Background: a mobile robot carries its power electronics at the back of its deck, and the emergency stop must be there too, within easy reach. Five robots a year.

Datum: x = 0 on the robot's centreline, y = 0 on the rear face of the deck's last profile, z = 0 on the middle of that profile's 8 mm slot. The profile is 30 mm high and runs from x = -235 to 235.

- Units to carry, width x depth x height in mm, each with two M4 threads in its back, 10 mm from the ends of its longer side: four motor drivers 24 x 83 x 105, a fuse block 84 x 34 x 40, a contactor 44 x 48 x 44 (threads one above the other), a converter 52 x 30 x 66. Together 1.3 kg.
- Stop button: 16 mm panel hole, 30 mm deep from the panel's outer face, pressed from above with up to 200 N.
- A battery in front reaches z = 183. The button must stand above it.
- A mast begins at x = 65. Thick cables pass beside it.

All the units screw on from behind, so one upright sheet can carry them. The button wants a level surface above the battery, so the sheet folds over at the top. That makes a single L in 3 mm 5052, cut by laser, bent once and powder-coated.

It is 200 mm wide, from x = -152 to 48, which leaves 17 mm beside the mast for cables. The drivers stand side by side at 30 mm pitch, with 6 mm of air between them. The fuse block sits above them, contactor and converter beside them on the mast's side. The top lies at z = 211, 28 mm over the battery.

The shelf is 78 mm deep with the button's hole 41 mm out, clear of the units below. A 200 N slap gives 7.9 N m at the bend. Across 200 mm of 3 mm sheet that is 26 MPa, well within the alloy. Two M6 screws in the deck's slot hold the rack, so it can be wired on the bench and fitted complete.

The shelf's two free corners are rounded to 10 mm, and all edges are deburred before coating. The nearer corner is 68 mm from the button's middle, where a hand that slaps the button in haste can strike it, and a square one could cut.

The model, in build123d:

```python
"""Driver rack. y = 0 lies on the back of the deck, and z = 0 on the floor: the middle of the deck's slot, the brief's z = 0, is at z = 284 here."""

from build123d import *

CLEAR = {2.5: 2.9, 3: 3.4, 4: 4.5, 5: 5.5, 6: 6.6}
RAIL = 30
RAIL_Z = 284
DECK_REAR = 410
HAT_R = 4
RACK_X, RACK_Z, RACK_D, RACK_T, RACK_SCREWS = (-152, 48), (266, 495), 78, 3, (-130, 30)
DRIVER, DRIVERS_X, DRIVER_Z = (24, 83, 105), (-136, -106, -76, -46), 362
FUSES, FUSES_AT = (84, 34, 40), (-95, 460)
CONTACTOR, CONTACTOR_AT = (44, 48, 44), (12, 412)
CONVERTER, CONVERTER_AT = (52, 30, 66), (12, 338)
STOP_AT, STOP_D = (-14, 466), 16
UNIT_INSET = 10
DOWN = (Align.CENTER, Align.CENTER, Align.MAX)
TO_MINUS_Y = Rot(90, 0, 0)


def drill(places, d, depth):
    with Locations(*places):
        Cylinder(d / 2, depth, align=DOWN, mode=Mode.SUBTRACT)


def bent_section(corners, thickness, radius):
    """A sheet's section through the corners of its middle line."""
    with BuildSketch() as section:
        with BuildLine():
            FilletPolyline(*corners, radius=radius + thickness / 2)
        trace(line_width=thickness)
    return section.sketch


RACK_UNITS = [*(("Wheel driver", DRIVER, (x, DRIVER_Z)) for x in DRIVERS_X), ("Fuse block", FUSES, FUSES_AT), ("Contactor", CONTACTOR, CONTACTOR_AT), ("Converter", CONVERTER, CONVERTER_AT)]


def unit_holes(size):
    """Where the two screws enter the back of a unit on the rack: along its longer side."""
    w, _, h = size
    return [(s * (w / 2 - UNIT_INSET), 0) if w > h else (0, s * (h / 2 - UNIT_INSET)) for s in (-1, 1)]


top = RACK_Z[1] - RACK_T / 2
with BuildPart() as rack:
    extrude(Plane.YZ.offset(RACK_X[0]) * bent_section([(RACK_T / 2, RACK_Z[0]), (RACK_T / 2, top), (RACK_D, top)], RACK_T, HAT_R), amount=RACK_X[1] - RACK_X[0], dir=(1, 0, 0))
    fillet(rack.edges().filter_by(Axis.Z).group_by(Axis.Y)[-1], 10)  # the shelf's free corners, which a hand can strike
    drill([Pos(x, 0, RAIL_Z) * TO_MINUS_Y for x in RACK_SCREWS], CLEAR[6], RACK_T)
    drill([Pos(x + u, 0, z + v) * TO_MINUS_Y for _, size, (x, z) in RACK_UNITS for u, v in unit_holes(size)], CLEAR[4], RACK_T)
    drill([Pos(STOP_AT[0], STOP_AT[1] - DECK_REAR - RAIL / 2, RACK_Z[1])], STOP_D + 0.2, RACK_T)

result = rack.part
```
